Four of these hold a 27 kg drone above its two skids. Each leans 19 degrees from upright, with its foot outward.

Distances run along the leg, from the skid's axis:
- The skid's tee has a 20 mm bore, from its seat at 12 mm to its mouth at 46 mm. It is slit, and two bolts pinch it onto the leg.
- A clamp for the battery tray sits at 263 mm. A 2.9 mm tapping screw from the side must fix its height and angle.
- The body's socket is bored 20.25 mm, from its mouth at 422 mm to its seat at 464 mm. An M4 bolt crosses it at 430 mm, parallel to the skid, and draws its slit shut.

A 3 g landing on one side pushes the skid up with 400 N per leg. Tail first, a tail leg takes 970 N, but a cross member at the tray clamp ties it to the opposite leg. Wet grass and gravel are normal. Make 240 a year.

The push of 400 N acts 422 x sin 19° = 137 mm sideways from the socket's mouth, so the leg must carry 55 N m there.

A 20 mm tube fits both bores. With a 1.5 mm wall its section modulus is 375 mm³, and the stress is 146 MPa. 6061-T6 yields at about 275 MPa, so this common tube is strong enough for a landing on one side. Tail first, the leg bends most at the tie: 970 x sin 19° x 263 = 83 N m, or 221 MPa. A drop test must confirm that the tie holds. The tube is sawn to 452 mm, the distance between the two seats, and anodised against wet ground.

A 4.2 mm hole for the cross bolt goes through both walls, 418 mm from the lower end. A 2.3 mm pilot for the tray clamp's screw goes through one wall at 251 mm. Both run parallel to the skid, so they lie where sideways bending stresses the tube least. Drilled in one jig, they set the tray clamp square to the body.

CAD program (CadQuery, mm):

```python
"""Leg, along Z from its lower end, which lies 12 mm from the skid's axis. Y is parallel to the skid.

SKID_Z and HANGER_COLLAR_Z are heights above the ground.
"""

import math
import cadquery as cq

TAPPING_PILOT = 2.3
LEG_D = 20
LEG_WALL = 1.5
LEG_SPLAY = 19
SKID_Z = 21
LEG_START, LEG_LENGTH, LEG_BOLT = 12, 452, 430
HANGER_COLLAR_Z = 270

TUBE_HOLE = 4.2
LEG_PILOT = (HANGER_COLLAR_Z - SKID_Z) / math.cos(math.radians(LEG_SPLAY)) - LEG_START

bolt_hole = (
    cq.Workplane("XZ", origin=(0, 0, LEG_BOLT - LEG_START))
    .circle(TUBE_HOLE / 2)
    .extrude(LEG_D, both=True)
)
pilot_hole = (
    cq.Workplane("XZ", origin=(0, 0, LEG_PILOT))
    .circle(TAPPING_PILOT / 2)
    .extrude(LEG_D)
)

result = (
    cq.Workplane("XY")
    .circle(LEG_D / 2)
    .circle(LEG_D / 2 - LEG_WALL)
    .extrude(LEG_LENGTH)
    .cut(bolt_hole)
    .cut(pilot_hole)
)
```
